In a rack-lifting robot's welded chassis, this piece carries three lead-screw housings and three guide posts, which must stand parallel; the screws share 5.4 kN, with up to 2.8 kN on one. From the lift axis (x across, y rearward), the stations lie on a 160 mm radius: housings at −90°, 30° and 150°, each 70 mm square with a 40 mm spigot and M6 screws on a 54 mm square, and post feet 60 mm across at 90°, 210° and 330°, with 30 mm spigots and four M6 screws on a 49 mm circle. It lies on two 30 mm square cross tubes at y = −235 and 134, joins side plates at x = ±198 and a front plate at y = −307, leaves a 40 × 60 mm camera view at the centre, clears two 80 mm square motors on y = 0 that reach in to x = ±39 and rock slightly, and lets a 28 mm pulley hub at (−152, −157) slide 3 mm each way along y. It also holds the lift drive's mount by three M6 screws, the sensor and camera brackets, five cable posts and a cable stand by M5 threads, and the belt cover's four posts by M4; 300 are needed a year.

Parallel screws and posts matter most, so one plate carries all six stations. Separate pads would each move with the welding. The plate is laser cut from 10 mm S235 and welded in, and then the mill cuts every seat in one set-up. Spot faces 0.5 mm deep, 76 mm square under the housings and 62 mm round under the feet, clean up the weld distortion and leave 9.5 mm for the M6 threads.

The outline is 396 mm wide to meet the side plates, and narrows toward the front plate. Two notches 92 mm wide give the motors 6 mm on each side to rock. They leave a waist 70 mm wide, and the 50 × 70 mm camera slot takes its middle, so only 10 mm remains on each side. That is acceptable because both halves are welded to the side plates. A 54 mm wide slot lets the pulley hub slide, and a 70 mm hole takes out idle weight.

CAD program (CadQuery, mm):

```python
"""Bed. One plate bears all six stations of the lift, so that their seats are cut in one set-up."""

import math
import cadquery as cq

PLATE = 10
BED_SLOT = (50, 70)
HATCH_BOLTS = [(-85, -140), (50, -70), (85, 85), (-85, 85)]
SPOT, BLOCK_SPOT, FOOT_SPOT = 0.5, (76, 76, 11), 62  # spot faces, cut level after welding
BED_EDGE, BED_WAIST, FRONT_BED_Y, REAR_BED_Y = 46, 35, -250, 198  # the wheel motors lie in the bed's two notches
CHEEK_X = 198
BULKHEAD_Y = -317
BULKHEAD_HALF = 102
STATION_R = 160
BLOCK_SPIGOT = 40
BLOCK_BOLTS = 54
FOOT_SPIGOT = 30
FOOT_BOLT_R = 24.5
LIFT_DRIVE = (-152, -157.3)  # takes up a belt of 1152; the drive pulley has 6.7 teeth in mesh, and each screw, for a third of the pull, 4.4 or more
MOUNT_SCREWS, MOUNT_SLOT = [(23, 34), (-23, 34), (-23, -34)], 6
SENSOR_Y = -106
SMALL_CLIP = 13
LARGE_CLIP = 18
P_CLIP_T = 1.4
P_CLIP_REACH = 8
LEFT_LOOM, RIGHT_LOOM = [(62, 95), (-25, 95), (-85, 172)], [(-68, 76), (-118, 152)]  # from the motors toward the drives
LIFT_LOOM, SENSOR_LOOM = [(-80, -100), (-66, -50)], [(-48, -88), (-48, -150)]
LOOP_X, LOOP_Y, LOOP_R = 72, -104, 42


def polar(r, angle, about=(0, 0)):
    return about[0] + r * math.cos(math.radians(angle)), about[1] + r * math.sin(math.radians(angle))


def around(r, count, start=0, about=(0, 0)):
    return [polar(r, start + 360 * k / count, about) for k in range(count)]


def square(dx, dy, about=(0, 0)):
    """The corners of a bolt pattern; two points where one side is 0."""
    return sorted({(about[0] + i * dx / 2, about[1] + j * dy / 2) for i in (-1, 1) for j in (-1, 1)})


SCREWS, POSTS = around(STATION_R, 3, -90), around(STATION_R, 3, 90)
MOUNT_BOLTS = [(LIFT_DRIVE[0] + x, LIFT_DRIVE[1] + y) for x, y in MOUNT_SCREWS]
SENSOR_BOLTS = square(28, 0, (0, SENSOR_Y + 22))
CAMERA_FOOT_BOLTS = square(36, 0, (0, 66))


def clip_post(loom, leg, along, d):
    """The post under a P-clip, so far along one leg of a loom: the screw is to the right of the loom."""
    a, b = cq.Vector(*loom[leg], 0), cq.Vector(*loom[leg + 1], 0)
    way = (b - a).normalized()
    seat = a + way * along + cq.Vector(way.y, -way.x, 0) * (d / 2 + P_CLIP_REACH)
    return seat.x, seat.y


CABLE_POSTS = [
    clip_post(LEFT_LOOM, 0, 37, LARGE_CLIP), clip_post(LEFT_LOOM, 1, 65, LARGE_CLIP), clip_post(RIGHT_LOOM, 0, 45, LARGE_CLIP),
    clip_post(LIFT_LOOM[::-1], 0, 25, SMALL_CLIP), clip_post(SENSOR_LOOM, 0, 30, SMALL_CLIP),
]
STAND_SEAT = (LOOP_X + SMALL_CLIP / 2 + P_CLIP_REACH, LOOP_Y + LOOP_R + SMALL_CLIP / 2 + P_CLIP_T)  # at the loop's fixed end
STAND_BOLTS = square(0, 14, (STAND_SEAT[0] + 1, STAND_SEAT[1] - 21))


def rounded_block(points, length, width, radius, height, z=0):
    """Blocks with rounded corners, one at each point."""
    return (
        cq.Workplane("XY", origin=(0, 0, z))
        .pushPoints(points)
        .rect(length, width)
        .extrude(height)
        .edges("|Z")
        .fillet(radius)
    )


half = [(CHEEK_X, REAR_BED_Y), (CHEEK_X, BED_EDGE), (BED_WAIST, BED_EDGE), (BED_WAIST, -BED_EDGE), (CHEEK_X, -BED_EDGE), (CHEEK_X, FRONT_BED_Y),
        (BULKHEAD_HALF + 25, FRONT_BED_Y), (BULKHEAD_HALF - 10, BULKHEAD_Y + PLATE)]
bed = (
    cq.Workplane("XY")
    .polyline([(-x, y) for x, y in half] + half[::-1])
    .close()
    .extrude(PLATE)
    .edges("|Z")
    .fillet(3)
    .cut(rounded_block([(0, 0)], *BED_SLOT, 15, PLATE))
)
bed = (
    bed.faces(">Z")
    .workplane(origin=(0, 0, 0))
    .pushPoints(SCREWS)
    .hole(BLOCK_SPIGOT)
    .pushPoints([p for s in SCREWS for p in square(BLOCK_BOLTS, BLOCK_BOLTS, s)])
    .hole(6)
    .pushPoints(POSTS)
    .hole(FOOT_SPIGOT)
    .pushPoints([p for s in POSTS for p in around(FOOT_BOLT_R, 4, 45, s)])
    .hole(6)
    .pushPoints([LIFT_DRIVE])
    .slot2D(MOUNT_SLOT + 54, 54, 90)
    .cutThruAll()
    .pushPoints(MOUNT_BOLTS)
    .hole(6)
    .pushPoints(SENSOR_BOLTS + CAMERA_FOOT_BOLTS + CABLE_POSTS + STAND_BOLTS)
    .hole(5)
    .pushPoints(HATCH_BOLTS)
    .hole(4)
    .pushPoints([(120, -180)])
    .hole(70)  # lightening
    .pushPoints(square(120, 190))
    .hole(9)  # tooling holes, over the hatch in the base
)

# spot faces
bed = bed.cut(rounded_block(SCREWS, *BLOCK_SPOT, SPOT, PLATE - SPOT))
bed = bed.cut(cq.Workplane("XY", origin=(0, 0, PLATE - SPOT)).pushPoints(POSTS).circle(FOOT_SPOT / 2).extrude(SPOT))

result = bed
```
